The microscope of our mask aligner, about 5 kg, focuses up and down on a dovetail, 29 mm of travel by rack and pinion. This part takes up the dovetail's play on one side.

Take x from the slide's narrow face and y from its middle. The slide is steel; its flank leans at 60°, from y 20.8 at x 0 to y 26.0 at x 9. The arm's flank runs parallel, 3.04 further out in y, and the way runs from the arm's face at x 0.5 to its floor at x 10.04. The arm is 56 high. Three M3 set screws with flat ends come through it along y, at x 4.5, at mid-height and 20 above and below.

The part must stay in place as the slide moves, and let it run without sticking. It is adjusted once, then left for years. 40 a year.

The gap is a leaning slot, so the gib is a strip with the same lean, 2.8 thick along y. That leaves 0.24 in all for the screws to take up. It spans x 0.7 to 9.7 and so keeps out of both corners of the way. It is as long as the arm, 56, and guides over the full height.

Brass runs well on a steel slide and wears before it. No bar is sold in this section, so 12 x 3 flat bar is milled to 2.42 thick, its edges are bevelled by 30°, and it is sawn to length before the screws' seats are milled.

Flat-ended screws on a leaning back would touch at an edge and push the gib sideways. Each gets a 3.1 mm seat with its floor square to the screw, at y 25.3. That is just deep enough for the seat to be a full circle at its shallow side, and leaves 0.96 mm of brass at the other. The screws stand in these seats, which stops the gib from travelling with the slide.

The part in build123d (millimetres):

```python
"""Focus gib, on the slide's -y side; z = 0 is the arm's mid-height."""

from math import radians, tan
from build123d import *

UP = (0, 0, 1)
NEAR = (0, -1, 0)
CUT = Mode.SUBTRACT


def at(point, way=UP, across=None):
    """A place whose z points along way, and whose x along across."""
    return Location(Plane(point, x_dir=across, z_dir=way))


def both(size, middle=0):
    return middle - size, middle + size


def grid(xs, ys, zs, way=UP):
    xs, ys, zs = (v if isinstance(v, (tuple, list)) else (v,) for v in (xs, ys, zs))
    return [at((x, y, z), way) for x in xs for y in ys for z in zs]


def lifted(places, z):
    return [place * Pos(0, 0, z) for place in places]


DOVETAIL_HALF = 26
DOVETAIL_T = 10
DOVETAIL_PLAY = 0.04
FLANK = tan(radians(30))
GIB_T, GIB_SPAN, GIB_SEAT_Y = 3, (0.7, 9.7), 25.3
GIB_SEATS = grid(4.5, -GIB_SEAT_Y, (-20, 0, 20), NEAR)
ARM_H = 56


def outline(corners):
    """A face through corners (u, v) or (u, v, radius)."""
    with BuildSketch() as sketch:
        Polygon(*[corner[:2] for corner in corners], align=None)
        for u, v, radius in (corner for corner in corners if len(corner) == 3):
            fillet(sketch.vertices().sort_by_distance((u, v, 0))[0], radius)
    return sketch.sketch


def prism(corners, span, plane=Plane.XY, mode=Mode.ADD):
    extrude(plane.offset(span[0]) * outline(corners), span[1] - span[0], dir=plane.z_dir, mode=mode)


def drill(places, d, depth, mode=CUT):
    with Locations(*places):
        Cylinder(d / 2, depth, align=(Align.CENTER, Align.CENTER, Align.MAX), mode=mode)


def flank_at(x):
    """Half the width of the 60 degree dovetail, so far from its root."""
    return DOVETAIL_HALF + (x + 1 - DOVETAIL_T) * FLANK


def gib_section():
    face = [(x, -flank_at(x) - DOVETAIL_PLAY) for x in GIB_SPAN]
    return [(x, y - GIB_T + 0.2) for x, y in face] + face[::-1]


with BuildPart() as gib:
    prism(gib_section(), both(ARM_H / 2))
    drill(lifted(GIB_SEATS, GIB_T), 3.1, GIB_T)

result = gib.part
```
